The shoulder of a robot arm hangs in a fork. One cheek holds the drive; this part is the pivot in the other, 150 a year. It is screwed to the cheek and stands still while the arm turns through 230° on it.

Datum: the cheek's seat, on the shoulder axis. The seat lies in a recess of 150 mm diameter, around a bore of 126 mm, with twelve M5 threads on a 137 mm circle from 15°. The arm carries a 6824 bearing, 120 × 150 × 16 mm, from 19.5 to 35.5 mm inward. The drive fixes the arm sideways, so this bearing must not.

A motor must come out through the pivot; with its plug it needs 110 mm. Afterwards cables and a nylon liner pass there and swing over the outer face. Liner and cover are held by M3 screws on a 138 mm circle, at 0°, 90°, 150° and 120°, 180°, 210°. The cover's bosses end 8 mm outward. Radial load reaches 800 N.

Between a motor that needs 110 mm and a bearing with a 120 mm bore there is little room. I bore the part 112 mm, which leaves a journal wall of 4 mm. As a short, closed ring it carries 800 N easily, so 6061-T6 turned from bar will do.

The journal is 0.02 mm under the bearing's bore. It has to slide in by hand, because nothing can back up the inner ring once the bearing is in the arm; retaining compound fills the play. The shoulder behind it stays 0.5 mm short of the ring, so the drive alone locates the arm.

A 125.9 mm spigot centres it loosely in the cheek, and the bearing finds its place before the screws are tightened.

The flange is 149 mm across and 8 mm thick. Its screw heads are sunk to a 3 mm floor, flush with the face, so the cables swing over nothing. A 6 mm chamfer opens the bore's mouth.

The model, in CadQuery:

```python
"""J2 support."""

import math
import cadquery as cq

SEAM = 1.5  # gap between links that turn on each other; both its faces are machined
CHEEK_IN = 66
J2_WALL_Y = (38, 54)
J2_FLANGE = (22, 30)
PLAY = 0.02
J2_FACE_Y = J2_WALL_Y[1]
J2_SEAT_Y, CHEEK_SEAT_Y = (J2_FACE_Y + depth for depth in J2_FLANGE)
BEARINGS = {"6824": (120, 150, 16)}  # all sealed, 2RS
FLOAT, CHEEK_PLAY = 0.5, 0.1
CHEEK_BORE, CHEEK_FLANGE_D, CHEEK_FLANGE_T, CHEEK_BOLTS, J2_SUPPORT_BORE = 126, 149, 8, (137, 12, 5, 15), 112
SHOULDER_COVER_CIRCLE, SHOULDER_COVER_ANGLES = 138, (120, 180, 210)
GUIDE_CIRCLE, GUIDE_ANGLES = 138, (0, 90, 150)
CLEAR = {5: 5.5}
LEAD_IN = 0.5
HUB_W = CHEEK_IN - SEAM


def on_circle(d, angles):
    """The points at those angles on a bolt circle."""
    return [(d / 2 * math.cos(math.radians(a)), d / 2 * math.sin(math.radians(a))) for a in angles]


def journal(name):
    """The diameter that slips into a bearing's inner ring, which no anvil reaches once the bearing is in its seat."""
    return BEARINGS[name][0] - PLAY


J2_REACH = CHEEK_SEAT_Y - HUB_W
J2_SUPPORT_WALL = 3  # its screws are sunk, to let the harness pass over them

end = -J2_REACH - BEARINGS["6824"][2]
shoulder = FLOAT - J2_REACH
journal_r = journal("6824") / 2
spigot_r = (CHEEK_BORE - CHEEK_PLAY) / 2
flange_r = CHEEK_FLANGE_D / 2
bore_r = J2_SUPPORT_BORE / 2

# Half section, with each outer corner chamfered
piece = (
    cq.Workplane("XZ")
    .polyline([
        (journal_r - LEAD_IN, end),
        (journal_r, end + LEAD_IN),
        (journal_r, shoulder),
        (spigot_r - LEAD_IN, shoulder),
        (spigot_r, shoulder + LEAD_IN),
        (spigot_r, 0),
        (flange_r - LEAD_IN, 0),
        (flange_r, LEAD_IN),
        (flange_r, CHEEK_FLANGE_T - LEAD_IN),
        (flange_r - LEAD_IN, CHEEK_FLANGE_T),
        (bore_r + 6, CHEEK_FLANGE_T),
        (bore_r, CHEEK_FLANGE_T - 6),
        (bore_r, end + 1.5),
        (bore_r + 1.5, end),
    ])
    .close()
    .revolve(360, (0, 0, 0), (0, 1, 0))
)

# Flange screws and their heads
bolt_circle, bolt_count, bolt_thread, bolt_start = CHEEK_BOLTS
piece = (
    piece.faces(">Z").workplane(origin=(0, 0, CHEEK_FLANGE_T))
    .polarArray(bolt_circle / 2, bolt_start, 360, bolt_count)
    .cboreHole(CLEAR[bolt_thread], 9, CHEEK_FLANGE_T - J2_SUPPORT_WALL)
)

# Cover screws: on the rear half, clear of the harness; and guide screws
piece = (
    piece.faces(">Z").workplane(origin=(0, 0, CHEEK_FLANGE_T))
    .pushPoints(on_circle(SHOULDER_COVER_CIRCLE, SHOULDER_COVER_ANGLES) + on_circle(GUIDE_CIRCLE, GUIDE_ANGLES))
    .hole(3)
)

result = piece
```
